Inside a robot's lower arm, a right and a left filler stiffen two side plates and hold a belt's idler. Design the right one. Datum: the shoulder axis; x along the arm, z across it, widths from the middle plane.

1. It fills the space from the middle plane, where the left one meets it, to the side plate at 17 mm. The plate's edges lie at z = -7.5 and z = 17. The forearm folds in between the plates: its underside then runs from z = 17.9 at x = 63 to z = -0.3 at x = 131.
2. Through it pass M3 bolts at (46, 7) and (65, 9), and 4 mm dowels, fixed in the left plate, at (31, 5) and (55.5, 7.5). A 2.9 mm screw comes from the plate at (82, 4).
3. The belt needs 6 mm each side of the middle. One run lies at z = 15; the other climbs from z = -15 at the shoulder to z = 9 over the idler.
4. Idler: at (96, 0.4), adjustable 1.5 mm each way in z. Its bearing is 5 mm wide on this side, inner ring 8.5 mm, on a 5 mm pin that reaches 12 mm out.
5. The belt pushes the idler down with 57 N at rest, and with about 92 N when the elbow's drive gives its rated 1.9 N m; half on each side.
6. 200 a year.

The belt splits this part into two depths. From 6 to 17 mm it is a solid block 107 mm long. Only between the belt's runs, from x = 26 to 70, does a bridge reach the middle plane. There the two fillers meet, so the bolts clamp solid material and don't bend the side plates in. The bridge stays about 1.3 mm below the upper run's teeth.

The idler's pin lies in a slot 5.2 mm wide, long enough for its travel. A raised pad 8 mm wide touches only the bearing's inner ring. If it followed the slot's whole travel it would be 11 mm tall; at either end of the travel it would then reach 7 mm from the pin's axis and rub on the outer ring, which begins at about 6.9 mm. So the pad is 10 mm tall: it reaches 6.5 mm at most, and still leaves a wall of 0.9 mm round the slot's ends. From the lower edge, a hole takes a threaded insert, and a set screw in it pushes the pin up against about 29 N at rest and 46 N at the drive's rated torque.

It is printed solid in ABS, on the face that meets the side plate, so that face is flat. The dowel holes are reamed to 4.02 mm: the filler slides on by hand and still has no real play.

The model, in CadQuery:

```python
"""Right web."""

import math
import cadquery as cq

LINK = 175  # shoulder to elbow, and elbow to wrist
SNUG = 0.02
LEAD = 0.4  # lead-in of seats and pins
PILOT = 2.3
CLEAR = 3.4
KEY = 4
B625 = (5, 16, 5, 8.5)
GT3_PITCH, GT3_BACK = 3, 0.89  # back counts from the pitch line
TRANSFER_TEETH = 32
BELT_3 = 453
IDLER_TRAVEL = 1.5
CHEEK_IN = 17
CHEEK_FRONT = 17
CHEEK_REAR = -7.5
WEB_IN = 6
WEB_BOLTS = [(46, 7), (65, 9)]
WEB_DOWELS = [(31, 5), (55.5, 7.5)]
WEB_SCREW = (82, 4)
IDLER_X = 96


def pitch_radius(teeth):
    return teeth * GT3_PITCH / (2 * math.pi)


def wound(wheels):
    """A band anticlockwise round wheels (x, y, r; r < 0 where it curves inward). For each: r, the turn, the run that follows."""
    normals, runs = [], []
    for (x, y, r), (u, v, s) in zip(wheels, wheels[1:] + wheels[:1]):
        apart = math.hypot(u - x, v - y)
        normals.append(math.atan2(v - y, u - x) - math.acos((r - s) / apart))
        runs.append(math.sqrt(apart**2 - (r - s) ** 2))
    turns = [(normals[k] - normals[k - 1]) % math.tau - math.tau * (wheel[2] < 0) for k, wheel in enumerate(wheels)]
    return [(wheel[2], turn, run) for wheel, turn, run in zip(wheels, turns, runs)]


def fitted(length, wheels, low, high):
    """The size between low and high at which a belt of that length fits wheels(size)."""
    for _ in range(40):
        size = (low + high) / 2
        low, high = (size, high) if sum(r * turn + run for r, turn, run in wound(wheels(size))) < length else (low, size)
    return size


def transfer(idler_z):
    r = pitch_radius(TRANSFER_TEETH)
    return [(0, 0, r), (IDLER_X, idler_z, -B625[1] / 2 - GT3_BACK), (LINK, 0, r)]


IDLER = (IDLER_X, fitted(BELT_3, transfer, -10, 5))
IDLER_PIN, TENSIONER_AT = 12, 9.5

x, z = IDLER


def across(level, at=(0, 0)):
    """A workplane in the arm's plane at a level; extrude by a negative depth to go further in."""
    return cq.Workplane("XZ", origin=(at[0], level, at[1]))


web = (
    across(WEB_IN)
    .polyline([(24, CHEEK_REAR), (131, CHEEK_REAR), (131, -3.5), (63, CHEEK_FRONT - 0.5), (24, CHEEK_FRONT - 0.5)])
    .close()
    .extrude(-(CHEEK_IN - WEB_IN))
)
web = web.edges("|Y").edges(">X").fillet(1)
web = web.edges("|Y").edges("<X").edges("<Z").fillet(2)
web = web.edges("|Y").edges("<X").edges(">Z").fillet(6)
web = web.edges("|Y").edges(">Z").edges(">X").fillet(8)

# bridge between the belt's runs
bridge = (
    across(0)
    .polyline([(26, -5.5), (70, 6), (70, 12.5), (26, 12.5)])
    .close()
    .extrude(-WEB_IN)
    .edges("|Y")
    .fillet(2)
)

# pad for the inner ring, short enough to clear the outer one
pad_wide = B625[3] - 0.5
pad = across(B625[2], IDLER).slot2D(2 * (IDLER_TRAVEL - 0.5) + pad_wide, pad_wide, 90).extrude(-(WEB_IN - B625[2]))

web = web.union(bridge).union(pad)

# idler pin's slot and the tensioner's screw
pin_wide = B625[0] + 0.2
web = web.cut(across(0, IDLER).slot2D(2 * IDLER_TRAVEL + pin_wide, pin_wide, 90).extrude(-(IDLER_PIN + 0.2)))
tensioner = cq.Workplane("XY", origin=(x, TENSIONER_AT, CHEEK_REAR))
web = web.cut(tensioner.circle(CLEAR / 2).extrude(z - CHEEK_REAR))
web = web.cut(tensioner.circle(4 / 2).extrude(3))

web = web.cut(across(0).pushPoints(WEB_BOLTS).circle(CLEAR / 2).extrude(-CHEEK_IN))

# dowel bores with a lead-in at each mouth
r = (KEY + SNUG) / 2
dowel = (
    cq.Workplane("XY")
    .polyline([(0, 0), (r + LEAD, 0), (r, LEAD), (r, CHEEK_IN - LEAD), (r + LEAD, CHEEK_IN), (0, CHEEK_IN)])
    .close()
    .revolve(360, (0, 0), (0, 1))
)
for u, v in WEB_DOWELS:
    web = web.cut(dowel.translate((u, 0, v)))

web = web.cut(across(WEB_IN, WEB_SCREW).circle(PILOT / 2).extrude(-(CHEEK_IN - WEB_IN)))

result = web
```
